Two of these hold a drone's left and right landing legs at their distance, so 200 are needed a year. Measured from the part's middle, the legs' axes cross its own 178.2 mm to either side and lean 16.5° inward toward the top, in a plane that itself leans 24° from upright, toward the drone's middle at the top; the legs are 6061 aluminium tubes, 18 mm across with a 1.5 mm wall, and the joint is permanent. A hard landing tries to spread the legs with about 400 N, crews knock the part against kerbs and van floors, and it is rained on and hosed clean.

Spreading the legs stresses this part very little: 400 N on 78 mm² is about 5 MPa. Knocks and the weld decide the size. I take the legs' own stock, 18 × 1.5 mm 6061 tube, so that equal walls meet at the weld and only one tube is bought.

The tube is sawn to length and coped at both ends to 18.2 mm, 0.1 mm clear of the leg, at the leg's lean of 16.5°. The cope's tips stop 3.5 mm short of the leg's centre, so they end 0.6 mm thick and not in feather edges that the weld would burn away. The gap opens to 0.7 mm there, and the weld's filler has to bridge it.

Welding closes both ends. A 3 mm hole underneath, in the middle, lets the hot air out as the second end is closed, and later drains water. As the legs' plane leans, the hole lies 24° to the side of the lowest line, and a film of water up to 0.2 mm deep stays in the tube.

CAD program (build123d, mm):

```python
"""Cross tube. The origin is its middle, X runs along it, and Z lies in the plane of the legs' axes, 24 degrees from upright on the drone."""

from math import asin, cos, degrees, radians, sin, tan
from build123d import *

GEAR_D = 18
GEAR_WALL = 1.5
TRACK = 430
LEAN = 18
SPLAY = 23
SKID_CORNER_X = 257
LEG_TOP_Y = 112
CROSS_X = 206.5
COPE_D = GEAR_D + 0.2
COPE_SHORT = 3.5
CROSS_VENT = 3  # lets the air out as the cross tube is welded shut, and drains it
PAD_T = 18
DOWN = (Align.CENTER, Align.CENTER, Align.MAX)


def in_skid(x, h):
    """A point of the leaning plane in which a skid is bent."""
    return Vector(x, TRACK / 2 - h * sin(radians(LEAN)), PAD_T + GEAR_D / 2 + h * cos(radians(LEAN)))


LEG_H = (TRACK / 2 - LEG_TOP_Y) / sin(radians(LEAN))
KNEE = in_skid(SKID_CORNER_X - LEG_H * tan(radians(SPLAY)), LEG_H)
LEG_WAY = (KNEE - in_skid(SKID_CORNER_X, 0)).normalized()
CROSS = in_skid(CROSS_X, (SKID_CORNER_X - CROSS_X) / tan(radians(SPLAY)))
COPE_ANGLE = degrees(asin(-LEG_WAY.Y))


def cope_place(side):
    """On the leg's axis at one end of a cross tube, Z up the leg."""
    return Pos(side * CROSS.Y, 0, 0) * Rot(0, -side * COPE_ANGLE, 0)


with BuildPart() as tube:
    with BuildSketch(Plane.YZ):
        Circle(GEAR_D / 2)
        Circle(GEAR_D / 2 - GEAR_WALL, mode=Mode.SUBTRACT)
    extrude(amount=CROSS.Y + GEAR_D, both=True)
    for side in (1, -1):
        with Locations(cope_place(side)):
            Cylinder(COPE_D / 2, 60, mode=Mode.SUBTRACT)
            with Locations((side * (30 - COPE_SHORT), 0, 0)):
                Box(60, 60, 60, mode=Mode.SUBTRACT)
    Cylinder(CROSS_VENT / 2, GEAR_D, align=DOWN, mode=Mode.SUBTRACT)

result = tube.part
```
